The two halves of an aircraft's body, each 1.5 mm thick, meet edge to edge along the right flank. They need backing from inside so that the joint can be bonded, from the nose ring's end at station 184 to the wing rib's inner face at x = 255.

In plan the outside of the seam lies at x = 78 at station 200, 93 at 250, 124 at 303, 166 at 351 and 249 at 400. Stations run aft from the nose, x from the centreline.

The same part must close the hollow wing root beside a plywood bulkhead at stations 351 to 355, whose upright flank is at x = 124. There the room is about 24 mm high above the seam and 18 below, and tapers to the leading edge. Petrol vapour is behind it and electrics in front. Air pressure stays under 0.7 kPa. We build 40 aircraft a year, with one of these in each.

An edge joint between 1.5 mm shells has almost no glue area, so this strip laps 10 mm up one shell and 10 mm down the other. It follows a surface curved both ways, which sintered PA12 gives without a mould.

The strip is 1.4 mm thick and lies 0.1 mm inside the shells, which sets the glue line. Right at the seam a groove 0.8 mm wide takes the spare glue, so that less of it is pressed out through the joint.

Closing the root with a separate plate would add another bonded edge between petrol and electrics. Instead a 4 mm web, as thick as the bulkhead, grows from the strip. It stands 0.1 mm off the bulkhead's flank, a line that glue can fill and seal, and at its front face 0.3 mm inside the shells above and below. The shells spread aft, so at its rear face this gap is about 1 to 2 mm, and the glue must be thickened to fill it. The strip stops at the wing rib's inner face.

To seal the root, the web must end inside the strip. If it ended at x = 159.9, it would miss the strip by up to 0.9 mm just above and below the seam. This would leave two holes, about 1.8 and 0.7 mm high, that let petrol vapour through to the electrics. So the web runs out to x = 161.7, inside the strip's wall and just short of the groove. The groove runs on past the web, so it is filled with glue for 10 mm to each side of it before the upper shell goes on.

CAD program (CadQuery, mm):

```python
"""Front seam strip right. x runs right from the centreline, y forward from the nose, so that y is minus the station, and z up from the seam."""

import math
import cadquery as cq

UP, DOWN = 1, -1
BOND = 0.1
FLANK_BOND = 0.25
POD = [(0, 0, 0, 0), (30, 30, 26, 28), (100, 53, 40, 49), (170, 71, 50, 65), (250, 87, 59, 81), (350, 101, 68, 102), (470, 110, 73, 117),
       (600, 106, 69, 103), (700, 95, 63, 81), (790, 81, 57, 66), (870, 68, 52, 56), (910, 58, 45, 48), (960, 0, 0, 0)]
POD_FULLNESS, FILLET_REACH, BODY_MIDDLE = 2.4, 70, 540
STUB = [(-60, 240, 685), (0, 210, 688), (60, 240, 685), (120, 303, 679), (170, 355, 674), (220, 386, 670), (275, 412, 667)]
BODY_SECTIONS, BODY_OVERRUN = 42, 12
SHELL_WALL = 1.5
SKIN_WALL = 0.8
STRIP_WALL = 1.4
STRIP_LAP = 10
STRIP_DEPTH = 14
SEAM_X = STUB[-1][0]
ROOT_LE = STUB[-1][1]
CREST, UPPER, LOWER, EDGE = 0.3, 0.072, 0.048, 0.004  # section, 12% thick, in parts of the chord
REFLEX = {UP: 0.45, DOWN: 0.05}
FITTING_WIDTH = 20
MAIN_FRAME = 351
MAIN_PLY = 4
RING_TO = 184


def spot(x, station, z=0):
    return cq.Vector(x, -station, z)


def fair(rows, at):
    """The row at any place, on smooth curves through the rows."""
    k = max(0, min(sum(row[0] <= at for row in rows) - 1, len(rows) - 2))
    a, b = rows[k], rows[k + 1]
    before, after = rows[max(k - 1, 0)], rows[min(k + 2, len(rows) - 1)]
    step = b[0] - a[0]
    t = (at - a[0]) / step
    slopes = [((b[i] - before[i]) / (b[0] - before[0]), (after[i] - a[i]) / (after[0] - a[0])) for i in range(1, len(a))]
    return [(1 + 2 * t) * (1 - t) ** 2 * u + t * t * (3 - 2 * t) * v + step * t * (1 - t) * ((1 - t) * p - t * q) for u, v, (p, q) in zip(a[1:], b[1:], slopes)]


def crossing(outside_by, inner, outer):
    """The place between inner and outer where outside_by passes zero."""
    for _ in range(22):
        middle = (inner + outer) / 2
        inner, outer = (middle, outer) if outside_by(middle) < 0 else (inner, middle)
    return (inner + outer) / 2


def stub_planform(x, wall=0):
    """A wall is thicker along the chord where the leading edge is swept."""
    front, back = fair(STUB, x)
    front += wall * (math.hypot(1, fair(STUB, x + 1)[0] - front) - 1)
    return front, back - front


def foil(front, chord, wall=0, up=UPPER, low=LOWER):
    """A wing section, or the room that lies wall inside it: front, chord, crest, up, low and edge."""
    return front + wall, chord - 2 * wall, CREST * chord - wall, up * chord - wall, low * chord - wall, EDGE * chord + SKIN_WALL - wall


def foil_height(f, station, side):
    """Height from the chord line: an elliptic nose, a reflexed back and a round trailing edge."""
    front, chord, crest, up, low, edge = f
    aft, high = station - front, up if side == UP else low
    if aft < crest:
        return high * math.sqrt(max(1 - (1 - aft / crest) ** 2, 0))
    v = min((aft - crest) / (chord - edge - crest), 1)
    radius = edge + (high - edge) * (1 - v * v) * (1 - REFLEX[side] * v * v)
    return math.sqrt(max(radius ** 2 - max(aft - chord + edge, 0) ** 2, 0))


def skirted(edge, side, skirt):
    """One side of a section, closed beyond the chord plane by a skirt with draft."""
    nose, tail = edge.startPoint(), edge.endPoint()
    corners = [tail, tail + cq.Vector(0, -skirt / 10, -side * skirt), nose + cq.Vector(0, skirt / 10, -side * skirt), nose]
    return cq.Wire.assembleEdges([edge, *(cq.Edge.makeLine(a, b) for a, b in zip(corners, corners[1:]))])


def pod_row(station, wall):
    """Half width, height and depth of the pod, wall inside its skin."""
    ends = {POD[0][0]: wall, POD[-1][0]: -wall}
    squares = [(s + ends.get(s, 0), *(max(v - wall, 0) ** 2 * (s not in ends) for v in sizes)) for s, *sizes in POD]
    return [math.sqrt(max(v, 1e-4)) for v in fair(squares, station)]


def clear_of_ellipse(x, y, a, b):
    """How far a point lies outside a quarter ellipse, by stepping along its circles of curvature."""
    u = v = math.sqrt(0.5)
    for _ in range(4):
        cx, cy = (a * a - b * b) * u ** 3 / a, (b * b - a * a) * v ** 3 / b
        part = math.hypot(a * u - cx, b * v - cy) / math.hypot(x - cx, y - cy)
        u, v = max((cx + (x - cx) * part) / a, 0), max((cy + (y - cy) * part) / b, 0)
        u, v = u / math.hypot(u, v), v / math.hypot(u, v)
    return math.copysign(math.hypot(x - a * u, y - b * v), math.hypot(x / a, y / b) - 1)


def clear_of_body(x, station, z, wall=0):
    """About how far a point lies outside the centre body: pod and wing stub, blended by a fillet."""
    side, x, z = UP if z >= 0 else DOWN, abs(x), max(abs(z), 1e-6)
    half, *heights = pod_row(station, wall)
    size = ((x / half) ** POD_FULLNESS + (z / heights[side == DOWN]) ** POD_FULLNESS) ** (1 / POD_FULLNESS)
    pod = (1 - 1 / size) * math.hypot(x, z)
    f = foil(*stub_planform(x, wall), wall)
    front, chord, crest, up, low, edge = f
    ahead, last, high = front + crest - station, front + chord - edge, up if side == UP else low
    if ahead > 0:
        wing = clear_of_ellipse(ahead, z, crest, high)
    else:
        wing = math.hypot(max(station - last, 0), z) - foil_height(f, min(station, last), side)
    reach = FILLET_REACH + 0.7 * wall
    return min(pod, wing) - max(1 - abs(pod - wing) / reach, 0) ** 3 * reach / 5


def body_height(x, station, side, wall=0):
    return crossing(lambda z: clear_of_body(x, station, side * z, wall), 0, 120)


def body_profile(x, side, wall, count=40):
    """Stations and heights of the chordwise section at x, from the leading to the trailing edge."""
    front, back = (crossing(lambda s: clear_of_body(x, s, 0, wall), BODY_MIDDLE, end) for end in (wall, POD[-1][0] - wall))
    parts = [-math.cos(math.pi * k / count) for k in range(count + 1)]
    stations = [BODY_MIDDLE + v * (back - front) / 2 + v * v * ((front + back) / 2 - BODY_MIDDLE) for v in parts]
    return [(s, side * body_height(x, s, side, wall) * (0 < k < count)) for k, s in enumerate(stations)]


def curve(points):
    return cq.Edge.makeSpline(points, parameters=list(range(len(points))))


def section_places():
    """Values of x from the centreline out at which the sections differ by even steps, so that the loft stays fair."""
    fine = spaced(0, SEAM_X + BODY_OVERRUN, 96)
    rows = [[(x, *point) for point in body_profile(x, UP, 0, 8)] for x in fine]
    run = [0]
    for a, b in zip(rows, rows[1:]):
        run.append(run[-1] + sum(map(math.dist, a, b)))
    return [fair(list(zip(run, fine)), far)[0] for far in spaced(0, run[-1], BODY_SECTIONS)]


def body_half(places, side, wall=0, skirt=2):
    """The upper or lower half of the centre body as one solid."""
    right = [(x, body_profile(x, side, wall)) for x in places]
    left = [(-x, profile) for x, profile in right[:0:-1]]
    return cq.Solid.makeLoft([skirted(curve([spot(x, s, z) for s, z in profile]), side, skirt) for x, profile in left + right])


def to_shell(start, way):
    """How far the glue line of the shells lies from a point inside them."""
    reached = lambda far: start + way * far
    return crossing(lambda far: clear_of_body(reached(far).x, -reached(far).y, reached(far).z, SHELL_WALL + BOND), 0, 160)


def arcs(outline, points):
    """A chain of arcs through an odd number of points, from the first, where the outline stands."""
    for k in range(1, len(points) - 1, 2):
        outline = outline.threePointArc(points[k], points[k + 1])
    return outline


def spaced(first, last, count):
    return [first + (last - first) * k / (count - 1) for k in range(count)]


def frame_flank(station, ply, last):
    """The x of the plumb flank of a frame that fits the shells on both its faces, up to last degrees off the upright."""
    way = cq.Vector(math.sin(math.radians(last)), 0, math.cos(math.radians(last)))
    return way.x * (min(to_shell(spot(0, s), way) for s in (station, station + ply)) - FLANK_BOND * way.x ** 4)


def seam_line(first, last, depth):
    """Points that lie depth inside the right seam's glue line."""
    half = lambda s: cq.Vector(crossing(lambda x: clear_of_body(x, s, 0, SHELL_WALL + BOND), 0, SEAM_X + 60), -s, 0)
    points = [half(s) - (half(s - 1) - half(s + 1)).normalized().cross(cq.Vector(0, 0, 1)) * depth for s in spaced(first - 14, last + 14, 24)]
    return [(p.x, p.y) for p in points]


def seam_band(first, last, outer, inner, start, end):
    """A band along the right seam, as far as the stub rib, between the heights start and end."""
    outside, inside = (seam_line(first, last, depth) for depth in (outer, inner))
    room = (
        cq.Workplane("XY")
        .box(SEAM_X - FITTING_WIDTH - BOND, last - first, 2 * STRIP_DEPTH, centered=(False, False, True))
        .translate((0, -last, 0))
    )
    return (
        cq.Workplane("XY", origin=(0, 0, start))
        .spline(outside)
        .lineTo(*inside[-1])
        .spline(inside[::-1])
        .close()
        .extrude(end - start)
        .intersect(room)
    )


def seam_strip(first, last):
    """Laps the inside of both shells along their seam, where a groove takes the spare glue"""
    places = section_places()
    strip = seam_band(first, last, STRIP_WALL / 2, 2 * STRIP_WALL, -1.2, 1.2)
    for side in (UP, DOWN):
        lap = (
            seam_band(first, last, -3, STRIP_DEPTH, side * 0.4, side * STRIP_LAP)
            .intersect(cq.Workplane(obj=body_half(places, side, SHELL_WALL + BOND)))
            .cut(cq.Workplane(obj=body_half(places, side, SHELL_WALL + BOND + STRIP_WALL, 4)))
        )
        strip = strip.union(lap)
    return strip


def make_front_seam_strip_right():
    """Its web closes the wing root beside the main frame."""
    wall = SHELL_WALL + 3 * BOND
    # The web ends inside the strip's wall, just short of the groove, which is filled with glue here
    places = spaced(frame_flank(MAIN_FRAME, MAIN_PLY, 79) + BOND, crossing(lambda x: clear_of_body(x, MAIN_FRAME, 0, wall), 0, SEAM_X) - 1, 9)
    lower, upper = ([(x, side * body_height(x, MAIN_FRAME, side, wall)) for x in places] for side in (DOWN, UP))
    outline = cq.Workplane("XZ", origin=(0, -MAIN_FRAME, 0)).moveTo(*lower[0])
    outline = arcs(outline, lower).lineTo(*upper[-1])
    web = arcs(outline, upper[::-1]).close().extrude(MAIN_PLY)
    return seam_strip(RING_TO + BOND, ROOT_LE + 4).union(web)


result = make_front_seam_strip_right()
```
